The inner link of a fenced SCARA robot, 1,500 a year, joins two reducer outputs 425 mm apart: J1's faces up at z 0 (Ø46 pilot, twelve M5 on 57 mm) and J2's faces down at z 25 (Ø36 pilot, eight M5 on 46 mm), each with a Ø4 dowel on its screw circle, square to the link. J1's Ø115 housing flange lies 12 mm below its output, and screw heads 89.5 mm across pass 8 mm above J2's and a Ø95 housing flange 11 mm above it; parts below reach z −21 and the second arm passes at z 38. The link carries 60 N at 275 mm from J2 in any direction, with peaks of 190 N m at J1 and 96 at J2, and needs an M8 thread for a stop screw at z −19, 88 mm from J1, a Ø15 stop 63 mm short of J2 for a lug at z 38 to 53, and a flush seat for a Ø90 × 2 cap over J1 on four M3. Four M4 threads in the deck, 62 and 316 mm from J1 and 20 mm to each side of the centre line, take a transport bracket and the tool's cable clips.

With the outer arm at right angles, the payload twists this link by 60 × 0.275 = 16.5 N m. A shell open below is easy to cast but weak in torsion, so four ribs, 6 mm thick at the deck and 2.9 mm at the tip, zigzag between the two stops, and six spokes brace the J1 cup.

It is gravity die cast in A356 with 5 mm deck and walls, 54 mm deep, with 2° of draft. The rim passes round the J1 housing's flange.

Both seats are 7 mm thick. They face opposite ways, so a four-axis machine cuts them in one set-up with their registers and dowel holes, which fixes the 425 mm and keeps the axes parallel. Twelve screws at 6 kN and a friction of 0.12 hold 246 N m at J1, above the 190 needed.

The well at J2 is Ø92 to clear the screw heads. The cast peg beside it stands 11 mm above the deck and overlaps the second arm's lug by 8 mm.

CAD program (CadQuery, mm):

```python
"""First arm: z from its lower rim, which is 19 mm below the brief's z 0, and x from J1 to J2."""

import math
import cadquery as cq

ARM_1 = 425
WALL, STOCK, DRAFT = 5, 1.5, 2  # die castings: wall, machining stock, draft angle
SHEET = 2
PITCH = {3: 0.5, 4: 0.7, 5: 0.8, 6: 1, 8: 1.25, 12: 1, 20: 1.5, 25: 1.5, 32: 1.5}
CLEAR = {3: 3.4, 4: 4.5, 5: 5.5, 6: 6.6, 8: 9}
DEPTH, RUN_OUT = {3: 9, 4: 12, 5: 11, 6: 13, 8: 18}, 3  # of blind threads, which are drilled deeper by the run-out
PIN_D = 4
PIN_SEAT = PIN_D - 0.02  # the first arm's holes are open below, and grip their pins
REDUCER_1 = dict(out_z=21, out_d=76, out_pcd=57, out_n=12, pilot=46)
REDUCER_2 = dict(out_z=19, out_d=62, out_pcd=46, out_n=8, pilot=36)
OUT_SCREW = 5
BASE_H = 176
STEP_H = 17
STOP_R = 88
ARM_Z, ARM_H, ARM_R1, ARM_R2 = 195, 54, 65, 53
SEAT_1 = BASE_H + STEP_H + REDUCER_1["out_z"] - ARM_Z
SEAT_2, SEAT_T = 44, 7
WELL_1 = 68
WELL_2 = 92
CAP_D = 90
CAP_SEAT = 90.6
CAP_PCD = 80
PEG_R, PEG_D, PEG_H, PEG_ROOT = 63, 15, 11, 2.5  # the J2 stop
RIB_T, RIB_Z, RIB_ANGLE, RIBS, SPOKES = 6, 5, 50, 4, 6  # a zigzag from stop to stop against torsion, and spokes round the J1 cup
TIE_HOLES = [(x, y) for x in (62, 316) for y in (-20, 20)]  # for a transport bracket and the tool's cable clips


def tan(angle):
    return math.tan(math.radians(angle))


def polar(r, angle):
    return r * math.cos(math.radians(angle)), r * math.sin(math.radians(angle))


def circle_of(pcd, n, start=0):
    return [polar(pcd / 2, start + k * 360 / n) for k in range(n)]


CAP_SCREWS = circle_of(CAP_PCD, 4, 45)


def output_holes(r):
    return circle_of(r["out_pcd"], r["out_n"], 180 / r["out_n"])


def output_pin(r):
    return [(0, r["out_pcd"] / 2)]


def moved(points, dx, dy):
    return [(x + dx, y + dy) for x, y in points]


def spin(body, angle):
    return body.rotate((0, 0, 0), (0, 0, 1), angle)


def turned(profile, angle=360):
    """A solid of revolution about z through (r, z) corners."""
    return cq.Workplane("XZ").polyline(profile).close().revolve(angle, (0, 0), (0, 1))


def boss(d, tip, root, angle=DRAFT, radius=0):
    """A round boss or cored hole, d across at height tip, that widens by its draft toward root."""
    body = turned([(0, tip), (d / 2, tip), (d / 2 + abs(root - tip) * tan(angle), root), (0, root)])
    if radius:
        body = body.faces("<Z" if tip < root else ">Z").edges().fillet(radius)
    return body


def holes(part, points, z, d, depth):
    """Drill down from height z."""
    return part.cut(cq.Workplane(origin=(0, 0, z)).pushPoints(points).circle(d / 2).extrude(-depth))


def blind_thread(d):
    core, depth = (d - PITCH[d]) / 2, DEPTH[d]
    floor = -depth - RUN_OUT
    return turned([(0, 0), (d / 2, 0), (d / 2, -depth), (core, -depth), (core, floor), (0, floor - core * tan(20))])


def arm_body(height, inset=0):
    """Two round ends and the flanks tangent to them, with all sides leaning in."""
    lean = math.degrees(math.acos((ARM_R1 - ARM_R2) / ARM_1))

    def section(r):
        return [(0, 0), (r, 0), (r - height * tan(DRAFT), height), (0, height)]

    r1, r2 = ARM_R1 - inset, ARM_R2 - inset
    end_1 = spin(turned(section(r1), 360 - 2 * lean), lean)
    end_2 = spin(turned(section(r2), 2 * lean), -lean).translate((ARM_1, 0, 0))
    length = ARM_1 * math.sin(math.radians(lean))
    flank = spin(cq.Workplane("XZ").polyline(section(r1)).close().extrude(length), lean)
    return flank.union(flank.mirror("XZ")).union(end_1).union(end_2)


def arm_rib(tip, start):
    """A rib along y that hangs from the deck, with draft and rounded roots."""
    deck = ARM_H - WALL + 0.3
    half = [(RIB_T / 2 - (deck - tip) * tan(DRAFT), tip), (RIB_T / 2, deck), (RIB_T + 1, deck), (RIB_T + 1, deck + 1)]
    return (
        cq.Workplane("XZ", origin=(0, start, 0))
        .polyline(half + [(-x, z) for x, z in reversed(half)])
        .close()
        .extrude(start - STOP_R)
        .edges("|Y")
        .filter(lambda e: abs(abs(e.Center().x) - RIB_T / 2) < 0.01)
        .fillet(3)
    )


def first_arm_casting():
    deck = ARM_H - WALL
    well = SEAT_2 - SEAT_T - STOCK

    # ribbed from below
    room = (
        arm_body(deck, WALL)
        .cut(boss(CAP_D - 4, SEAT_1 + 1, deck))
        .cut(boss(REDUCER_1["out_d"], SEAT_1 - STOCK, SEAT_1 + 1))
        .cut(boss(WELL_2 + 2 * WALL, well, deck).translate((ARM_1, 0, 0)))
    )
    room = (
        room.edges()
        .filter(lambda e: e.Center().x > ARM_1 / 2 and well + 1 < e.Center().z < deck - 1)
        .fillet(2.5)
    )
    room = room.faces(">Z").edges().fillet(4)
    rib, spoke = arm_rib(RIB_Z, -STOP_R), arm_rib(SEAT_1 + 2, WELL_1 / 2)
    pitch = (ARM_1 - PEG_R - STOP_R) / (RIBS - 1)
    for k in range(RIBS):
        room = room.cut(spin(rib, (-1) ** k * (90 - RIB_ANGLE)).translate((STOP_R + k * pitch, 0, 0)))
    for k in range(SPOKES):
        room = room.cut(spin(spoke, k * 360 / SPOKES - 90))
    # behind the two stops
    room = room.cut(boss(16, 0, deck).translate((STOP_R, 0, 0)))
    room = room.cut(boss(24, SEAT_2 - SEAT_T, deck).translate((ARM_1 + PEG_D / 2 - PEG_R, 0, 0)))

    return (
        arm_body(ARM_H)
        .faces(">Z").edges().fillet(4)
        .cut(room)
        .cut(boss(WELL_1 + 2, SEAT_1 + SEAT_T + STOCK, ARM_H, radius=2))
        .cut(boss(WELL_2 - 2 * STOCK, SEAT_2 + STOCK, ARM_H, radius=2).translate((ARM_1, 0, 0)))
        .union(boss(PEG_D, ARM_H + PEG_H, ARM_H).translate((ARM_1 - PEG_R, 0, 0)))
        .edges(cq.selectors.NearestToPointSelector((ARM_1 - PEG_R, 0, ARM_H))).fillet(PEG_ROOT)
        .faces(">Z").edges().fillet(2)
    )


j1, j2, under = [(0, 0)], [(ARM_1, 0)], SEAT_2 - SEAT_T
p = first_arm_casting()
p = holes(p, j1, SEAT_1, REDUCER_1["out_d"] + 2, SEAT_1)
p = holes(p, j1, ARM_H, WELL_1, ARM_H - SEAT_1 - SEAT_T)
p = holes(p, j1, ARM_H, CAP_SEAT, SHEET)
p = holes(p, j2, ARM_H, WELL_2, ARM_H - SEAT_2)
p = holes(p, j2, under, REDUCER_2["out_d"], under)
for r, x in ((REDUCER_1, 0), (REDUCER_2, ARM_1)):  # each eye is the H7 register of an output's pilot
    p = holes(p, [(x, 0)], ARM_H, r["pilot"], ARM_H)
    p = holes(p, moved(output_holes(r), x, 0), ARM_H, CLEAR[OUT_SCREW], ARM_H)
    p = holes(p, moved(output_pin(r), x, 0), ARM_H, PIN_SEAT, ARM_H)
for x, y in CAP_SCREWS:
    p = p.cut(blind_thread(3).translate((x, y, ARM_H - SHEET)))
p = p.cut(blind_thread(8).rotate((0, 0, 0), (0, 1, 0), 180).translate((STOP_R, 0, 0)))
p = holes(p, TIE_HOLES, ARM_H, 4, WALL + 2)

result = p
```
